Between a robot's forearm roll joint and its wrist pitch hinge we need a fork-shaped link. All heights are from the pitch axis. The wrist body is 59 mm wide with a rounded top of radius 28.5, and swings 70° each way. Its joint's output faces one side at 30.5 mm from the middle: a 22 mm pilot recess, twelve M2 threads and a 2 mm dowel on a 32 mm circle. The opposite side is a separate plate with a bearing. It starts at 30.5 mm, reaches up to 50, and needs two M2.5 threads at height 42 and two 2.5 mm dowels at 36.

The roll joint's Ø65.9 ring enters a Ø73 seam at height 71.5 and reaches 10.5 mm in, with eight radial M3 and a 3 mm dowel. A 2.6 mm cable arrives on the roll axis and leaves through the plate's side at height 44, with some spare length. Peak torque is 20 N m. People may touch it. Yearly: 120.

The wrist body has to go in from the side, so this link keeps one arm and ends in a flat seat where the plate closes the fork. It is milled from 6061-T6, with the ring socket and the output seat square to each other.

The arm is 7 mm thick. The M2 heads sit 4.8 mm from the joint and end 0.2 mm under the skin. M2 screws are small, so I use all twelve. At 20 N m each takes 20,000 / 16 / 12 = 104 N.

The slot is 61 mm wide, 1 mm clear of the body on each side, and its root has radius 30, 1.5 mm clear. Above it I bore Ø50 and then Ø43 down to height 36. That leaves a 6 mm web and a chamber for a loop of spare cable, which leaves by an 8.5 mm hole. Front and back are crowned, with a steep chamfer over the slot.

The model, in CadQuery:

```python
"""Wrist fork. The origin is on the pitch axis."""

import math
import cadquery as cq

FOREARM = 201
FIT = 0.04  # play of a pilot
GRIP = 0.02  # interference of a press fit
LEAD = 0.4  # lead-in chamfer
PITCH = {2: 0.4, 2.5: 0.45, 3: 0.5, 4: 0.7, 8: 1.25, 10: 1.5}
CLEAR = {2: 2.4, 2.5: 2.9, 3: 3.4, 4: 4.5, 8: 9, 10: 11}
COUNTERBORE = {2: 4.3, 2.5: 5, 3: 6, 4: 8}
SEAM = 0.2  # gap round a cover
SUNK_HEAD = 2.24  # a countersunk head, in diameters
OUT_PCD, OUT_PILOT = 32, 22
OUT_ANGLES = [90 * k + a for k in range(4) for a in (-22.5, 0, 22.5)]
DOWEL, DOWEL_ANGLE = 2, 45
PILOT_DEPTH = 2
SEAM_GAP = 0.6
BAND = 10.5
FORE_D, FORE_SEAM = 73, 129.5
FORK_SEAM = FOREARM - FORE_SEAM  # above the pitch axis
FORK_X, FORK_GAP, FORK_R, FORK_ROOT, FORK_PLATE_END = 37.5, 30.5, 27.5, 30, 50
FORK_ROWS = [(0, FORK_X, FORK_R, 5, 1), (14, FORK_X, 28.3, 6, 2.6), (27.5, FORK_X, 29.5, 8.5, 4.2), (38, 37.4, 30.5, 16, 4.5), (50, 37.1, 33.7, 28, 2.4), (FORK_SEAM - BAND, 36.7, 36.55, 36.2, 0.15)]
FORK_LIP, FORK_CHAMFER = (29, 27.5), 57  # y and z of the straight lip over the slot; the chamfer above it rises so steeply, and runs out in the crown as a crescent
FORK_PLATE_SCREWS, FORK_PLATE_DOWELS = [(y, 42) for y in (-10, 10)], [(y, 36) for y in (-16, 16)]
FORK_WAY = 44
FORK_WAY_D = 8.5
FORK_BORES = [(50, 53), (43, 36)]  # the lower one stows a loop of the lead
WRIST_FACE = FORK_GAP
WRIST_GRIP = 4.8
RING_D, RING_SCREW, RING_DOWEL_AT = 66, 3, (28.5, 0)
OUT_RADIAL = [22.5 + 45 * k for k in range(8)]
RING_END = 10.5
RADIAL_Z = 5.5
TOP = cq.Plane.named("XY")
SIDE = cq.Plane.named("YZ")
FAR = 300


def polar(r, angle):
    return r * math.cos(math.radians(angle)), r * math.sin(math.radians(angle))


def circle_of(pcd, angles):
    return [polar(pcd / 2, angle) for angle in angles]


def turned(profile, plane=TOP):
    """A profile of (r, z) corners, turned about the plane's z axis."""
    body = cq.Workplane("XZ").polyline(profile).close().revolve(360, (0, 0, 0), (0, 1, 0))
    return cq.Workplane(obj=body.val().moved(plane.location))


def facing(plane, height, points, side=1):
    """Places for holes and screws at points of a plane; their z looks out of the face, to that side."""
    return [cq.Plane(plane.toWorldCoords((*p, height)), plane.xDir, plane.zDir * side) for p in points]


def radial(d, z, angles):
    """Places round a cylinder, looking outward."""
    return [cq.Plane((*polar(d / 2, angle), z), (0, 0, 1), (*polar(1, angle), 0)) for angle in angles]


def hole(d, depth):
    """A through hole below z = 0."""
    return [(0, 0), (d / 2, 0), (d / 2, -depth), (0, -depth)]


def tapped(d, depth):
    """A blind thread, over its tap drill's hole and point."""
    core, floor = (d - PITCH[d]) / 2, depth + 3 * PITCH[d]
    return [(0, 1), (d / 2, 1), (d / 2, -depth), (core, -depth), (core, -floor), (0, -floor - 0.6 * core)]


def reamed(d, depth):
    floor = depth + 0.8
    return [(0, 1), (d / 2, 1), (d / 2, -floor), (0, -floor - 0.3 * d)]


def counterbored(d, depth, above=12):
    """For a cap screw whose head bears on z = 0."""
    r, shank = COUNTERBORE[d] / 2, CLEAR[d] / 2
    return [(0, above), (r, above), (r, 0), (shank, 0), (shank, -depth), (0, -depth)]


def countersunk(d, depth, above=1.5):
    """For a countersunk screw whose top is z = 0; the cone runs on so far above it."""
    r, shank = SUNK_HEAD * d / 2, CLEAR[d] / 2
    return [(0, above), (r + above, above), (shank, shank - r), (shank, -depth), (0, -depth)]


def drill(piece, profile, places):
    """Takes the hole out of the piece at each place."""
    for place in places:
        piece = piece.cut(turned(profile, place))
    return piece


def even(rows, count):
    """Rows at even steps, on curves through the given ones that never overshoot them."""
    steps = [b[0] - a[0] for a, b in zip(rows, rows[1:])]
    rates = [[(v - u) / h for u, v in zip(a, b)] for a, b, h in zip(rows, rows[1:], steps)]
    slopes = [rates[0], *([2 * p * q / (p + q) if p * q > 0 else 0 for p, q in zip(a, b)] for a, b in zip(rates, rates[1:])), rates[-1]]
    out = []
    for i in range(count):
        s, k = i * sum(steps) / (count - 1), 0
        while k < len(steps) - 1 and s > steps[k]:
            s, k = s - steps[k], k + 1
        t, h = s / steps[k], steps[k]
        out.append([(1 + 2 * t) * (1 - t) ** 2 * u + t * (1 - t) ** 2 * h * p + t * t * (3 - 2 * t) * v + t * t * (t - 1) * h * q
                    for u, v, p, q in zip(rows[k], rows[k + 1], slopes[k], slopes[k + 1])])
    return out


def round_corner(half, high, r, crown):
    """The start, middle and end of the round corner between a flat side and the crown."""
    x, y = half - r, high - r
    reach = (x * x + crown * crown) / (2 * crown)
    angle = math.degrees(math.atan2(reach - crown, x))
    (a, b), (c, d) = polar(r, angle / 2), polar(r, angle)
    return (half, y), (x + a, y + b), (x + c, y + d)


def crowned_section(z, half, high, r, crown):
    """Two flat sides; front and back are arcs that rise by the crown over the round corners."""
    (_, y), (m, n), (u, v) = round_corner(half, high, r, crown)
    return (
        cq.Workplane("XY", origin=(0, 0, z))
        .moveTo(half, y)
        .threePointArc((m, n), (u, v))
        .threePointArc((0, high + crown), (-u, v))
        .threePointArc((-m, n), (-half, y))
        .lineTo(-half, -y)
        .threePointArc((-m, -n), (-u, -v))
        .threePointArc((0, -high - crown), (u, -v))
        .threePointArc((m, -n), (half, -y))
        .close()
        .val()
    )


def half_barrel(half, high, r, crown):
    """The upper half of a crowned section, turned about the x axis to close the limb below z = 0."""
    (_, y), (m, n), (u, v) = round_corner(half, high, r, crown)
    return (
        cq.Workplane("XY")
        .moveTo(half, 0)
        .lineTo(half, y)
        .threePointArc((m, n), (u, v))
        .threePointArc((0, high + crown), (-u, v))
        .threePointArc((-m, n), (-half, y))
        .lineTo(-half, 0)
        .close()
        .revolve(180, (0, 0, 0), (-1, 0, 0))
    )


def wrist_skin():
    limb = cq.Solid.makeLoft([crowned_section(*row) for row in even(FORK_ROWS, 13)])
    band = cq.Workplane("XY", origin=(0, 0, FORK_SEAM - BAND)).circle((FORE_D - 0.2) / 2).extrude(BAND - SEAM_GAP / 2)
    return cq.Workplane(obj=limb).union(half_barrel(*FORK_ROWS[0][1:])).union(band)


J6_ON_FORK = cq.Plane((-WRIST_FACE, 0, 0), (0, 0, 1), (1, 0, 0))
ROLL_IN_FORK = cq.Plane((0, 0, FORK_SEAM), (0, 1, 0), (0, 0, -1))

y, z = FORK_LIP
rise = polar(25, FORK_CHAMFER)
u, v = y + rise[0], z + rise[1]
room = (
    cq.Workplane("YZ")
    .polyline([(y, z), (-y, z), (-u, v), (-u, -FAR), (u, -FAR), (u, v)])
    .close()
    .extrude(FORK_GAP, both=True)
    .union(cq.Workplane("YZ").circle(FORK_ROOT).extrude(FORK_GAP, both=True))
)
plate_room = cq.Workplane("XY").box(FAR - FORK_GAP, 2 * FAR, FAR + FORK_PLATE_END + SEAM, centered=(False, True, False)).translate((FORK_GAP, 0, -FAR))
fork = wrist_skin().cut(room).cut(plate_room)

# the pilot, screw holes and dowel hole that meet the actuator's output
r = (OUT_PILOT - FIT) / 2
fork = fork.union(turned([(0, 0), (r, 0), (r, PILOT_DEPTH - LEAD), (r - LEAD, PILOT_DEPTH), (0, PILOT_DEPTH)], J6_ON_FORK))
fork = drill(fork, counterbored(2, WRIST_GRIP), facing(J6_ON_FORK, -WRIST_GRIP, circle_of(OUT_PCD, OUT_ANGLES), -1))
fork = drill(fork, reamed(DOWEL + FIT / 2, 2.5), facing(J6_ON_FORK, 0, [polar(OUT_PCD / 2, DOWEL_ANGLE)]))

# the socket and radial screw holes for the roll's output ring
r, mouth = RING_D / 2, SEAM_GAP / 2
fork = fork.cut(turned([(0, mouth), (r + LEAD, mouth), (r, mouth + LEAD), (r, RING_END), (0, RING_END)], ROLL_IN_FORK))
fork = drill(fork, countersunk(RING_SCREW, (FORE_D - RING_D) / 2 + 0.5, 0.5), radial(FORE_D - 0.6, FORK_SEAM - RADIAL_Z, OUT_RADIAL))

for d, floor in FORK_BORES:
    fork = fork.cut(cq.Workplane("XY", origin=(0, 0, floor)).circle(d / 2).extrude(FORK_SEAM - RING_END - floor))
fork = drill(fork, reamed(3 - GRIP / 2, 4), facing(ROLL_IN_FORK, RING_END, [RING_DOWEL_AT], -1))
fork = drill(fork, hole(FORK_WAY_D, 13), facing(SIDE, FORK_GAP, [(0, FORK_WAY)]))
fork = drill(fork, tapped(2.5, 6.3), facing(SIDE, FORK_GAP, FORK_PLATE_SCREWS))
fork = drill(fork, reamed(2.5 - GRIP / 2, 3), facing(SIDE, FORK_GAP, FORK_PLATE_DOWELS))

result = fork
```
